- Function: hold a ratchet pawl in its rack and, through the pawl, push a wrench's lever open.
- Datum: lever pivot axis and the middle plane of the wrench.
- Seats: a 10 mm boss on each side of a 7 mm thick jaw body, ends 6.55 mm from the middle plane.
- Side room: lever cheeks 6.75 mm from the middle plane.
- Anchor: a 3 mm through hole in the jaw, 8.3 mm forward of the pivot and 0.9 mm below it.
- Pawl: 7 mm thick. Its sloped underside is to be pressed upward about 9 mm rearward and 10.7 mm above the pivot.
- Wanted at rest: about 230 N mm on the pawl and 280 N mm on the lever. Squeezing winds the spring further.
- It goes on before the lever.
- Damp, lightly oiled.
- Quantity: 10,000 a year.

The pawl should be pressed evenly across its width, so I use a double torsion spring: a coil on each boss, joined by a straight bridge under the pawl. One wire does it all, and both feet hook into the same hole.

The wire is 1.4 mm spring steel. Each coil has just over one turn at 12.4 mm mean diameter, an index of 8.9, which winds easily. The inside is 11 mm, so the coil does not grip the 10 mm boss as it winds up. Its outer edge lies 6.5 mm from the middle plane, just inside the cheek.

Fitted, the spring is wound 17°, and the program draws it that way. It must be coiled with the upper legs 17° further up, which makes each coil 363° at about 13 mm mean diameter when free. Ignoring the give of the legs, each coil then carries about 280 N mm, or roughly 1050 MPa. I estimate 1400 MPa with the lever squeezed, which samples must confirm.

For assembly the two sides spread by about 3.5 mm each, so that coils and feet clear the jaw, and snap over the bosses. After winding, the spring is stress relieved and coated with zinc flake.

The part in CadQuery (millimetres):

```python
"""Pawl spring. One wire: a bridge under the pawl, a coil round each boss, and two feet hooked into the hole in the jaw.
Drawn as fitted, wound 17°; free, the upper legs stand that much further up.
The origin is the coils' axis in the middle plane, 0.3 mm rearward of the lever pivot and 0.4 mm below it; x runs rearward, y up."""

import cadquery as cq

BODY_T = 7
WIRE, COIL_R, COIL_PITCH, KNEE_R, FOOT_L = 1.4, 6.2, 1.45, 2.8, 1.3
UPPER_LEG, UPPER_ANGLE = 12.7, 25.7
LOWER_LEG, LOWER_ANGLE = 7, 45.7
COIL_TURN = 360 + LOWER_ANGLE - UPPER_ANGLE
COIL_INNER = BODY_T / 2 + 0.75
COIL_OUTER = COIL_INNER + COIL_PITCH * COIL_TURN / 360


def turned(point, angle):
    return cq.Plane.XY().rotated((0, 0, angle)).toWorldCoords(point)


BRIDGE = turned((UPPER_LEG, COIL_R, 0), UPPER_ANGLE)
FOOT = turned((-LOWER_LEG, COIL_R, 0), LOWER_ANGLE)

knee = FOOT + cq.Vector(0, 0, COIL_INNER)
coil = cq.Wire.makeHelix(COIL_PITCH, COIL_OUTER - COIL_INNER, COIL_R, lefthand=True).moved(
    cq.Location((0, 0, COIL_INNER), (0, 0, 1), LOWER_ANGLE + 90)
)
upper = cq.Wire.makePolygon(
    [BRIDGE, BRIDGE + cq.Vector(0, 0, COIL_OUTER), turned((0, COIL_R, COIL_OUTER), UPPER_ANGLE)]
).fillet(KNEE_R)
lower = cq.Wire.makePolygon(
    [turned((0, COIL_R, COIL_INNER), LOWER_ANGLE), knee, knee - cq.Vector(0, 0, KNEE_R + FOOT_L)]
).fillet(KNEE_R)
path = cq.Wire.combine([upper, coil, lower], tol=1e-5)[0]

result = (
    cq.Workplane("XY", origin=BRIDGE)
    .circle(WIRE / 2)
    .sweep(path, transition="transformed")
    .mirror("XY", union=True)
)
```
